When a robot is lowered into a shaft it hangs by this lug, nose down, from a rope shackle. The lug sits on a flat pad, 40 mm wide, on the robot's rear wall. Taking the line of its two M5 bolts as datum, the bolts are 28 mm apart and the pad runs from 14 mm below to 15 mm above; their button heads are 9.5 mm across. The shackle has a 5 mm pin in 10 mm round bosses, 10.6 mm apart, and must swing freely. The rope pulls 750 N straight away from the wall. It lives in wet grit, and one is made a year.

The shackle's bosses must clear the bolt heads, so the eye is 11 mm above the bolts. That offset makes the pull pry: about the lug's lower edge, 750 × 25 / 14 gives 1.34 kN, or 670 N a bolt, which is light for M5.

The 4 mm base has to carry that force from each bolt to the central web. With 670 N × 9.5 mm on a section 19 mm high, it sees about 126 MPa against 276 MPa for 6061-T6. A single piece is milled from solid on end, from both sides, so no weld softens the metal there.

The web is 9 mm wide, which leaves 0.8 mm to each boss. It deepens from the foot towards the eye. The eye is 6.5 mm for the 5 mm pin, so grit does not jam it, and 3.25 mm of metal surrounds it.

CAD program (build123d, mm):

```python
"""Recovery lug."""

from functools import cache
from build123d import *

Y = Vector(0, 1, 0)
SIDES = (1, -1)  # left, right
UPRIGHT = (Align.CENTER, Align.CENTER, Align.MIN)
CLEARANCE = {2.5: 2.9, 3: 3.4, 4: 4.5, 5: 5.5, 6: 6.6, 8: 8.4}
LUG_PIN_Y = 7
LUG_PIN_Z = 91
LUG_EYE_W = 9
LUG_EYE_R = 6.5
LUG_W, LUG_T, LUG_BOLT_X, LUG_BOLT_Z, LUG_FOOT, LUG_BASE_H = 40, 4, 14, 80, 66, 19
LUG_EYE_D = 6.5


def outline(points):
    """A polygon; a third number rounds that corner, or chamfers it if negative."""
    with BuildSketch(mode=Mode.PRIVATE) as sketch:
        with BuildLine():
            Polyline([p[:2] for p in points], close=True)
        make_face()
        for x, y, size in (p for p in points if len(p) == 3):
            corner = sketch.vertices().sort_by_distance((x, y, 0))[0]
            fillet(corner, size) if size > 0 else chamfer(corner, -size)
    return sketch.sketch


def half_section(points):
    """The section of a round piece from (diameter, z) points, to be revolved about Z."""
    return Plane.XZ * outline([(p[0] / 2, *p[1:]) for p in points])


def bored(at, along, d, depth, **more):
    """One row of a hole table; the depth is that of the full diameter."""
    return {"at": tuple(at), "along": tuple(along), "d": d, "depth": depth, **more}


def drills(table):
    """What the drills and taps of a hole table take away."""
    cutters = []
    for h in table:
        d, depth = h.get("ream", h["d"]), h["depth"]
        mouth = [(h["tap"], 0), (h["tap"], h["tap_depth"]), (d, h["tap_depth"])] if "tap" in h else [(d, 0)]
        shape = Solid.revolve(half_section([(0, -0.5), (mouth[0][0], -0.5), *mouth[1:], (d, depth), (0, depth + 0.3 * d)]).face(), 360, Axis.Z)
        cutters.append(Plane(h["at"], z_dir=h["along"]).location * shape)
    return cutters


LUG_HOLES = [bored((s * LUG_BOLT_X, LUG_T, LUG_BOLT_Z), -Y, CLEARANCE[5], LUG_T + 1) for s in SIDES]


@cache
def make_recovery_lug():
    """Origin on the rear wall's outer face, midway between the bolts and 80 mm below their line; y points away from the wall, z up."""
    top = LUG_PIN_Z + LUG_EYE_R
    with BuildPart() as lug:
        with BuildSketch(Plane.YZ):
            add(outline([(0, LUG_FOOT), (LUG_T, LUG_FOOT), (LUG_PIN_Y + LUG_EYE_R, LUG_PIN_Z - LUG_EYE_R / 2, LUG_EYE_R),
                         (LUG_PIN_Y + LUG_EYE_R, top, LUG_EYE_R), (0, top, LUG_EYE_R - 1)]))
            with Locations((LUG_PIN_Y, LUG_PIN_Z)):
                Circle(LUG_EYE_D / 2, mode=Mode.SUBTRACT)
        extrude(amount=LUG_EYE_W / 2, both=True)
        with Locations((0, LUG_T / 2, LUG_FOOT)):
            Box(LUG_W, LUG_T, LUG_BASE_H, align=UPRIGHT)
        add(drills(LUG_HOLES), mode=Mode.SUBTRACT)
    return lug.part


result = make_recovery_lug()
```
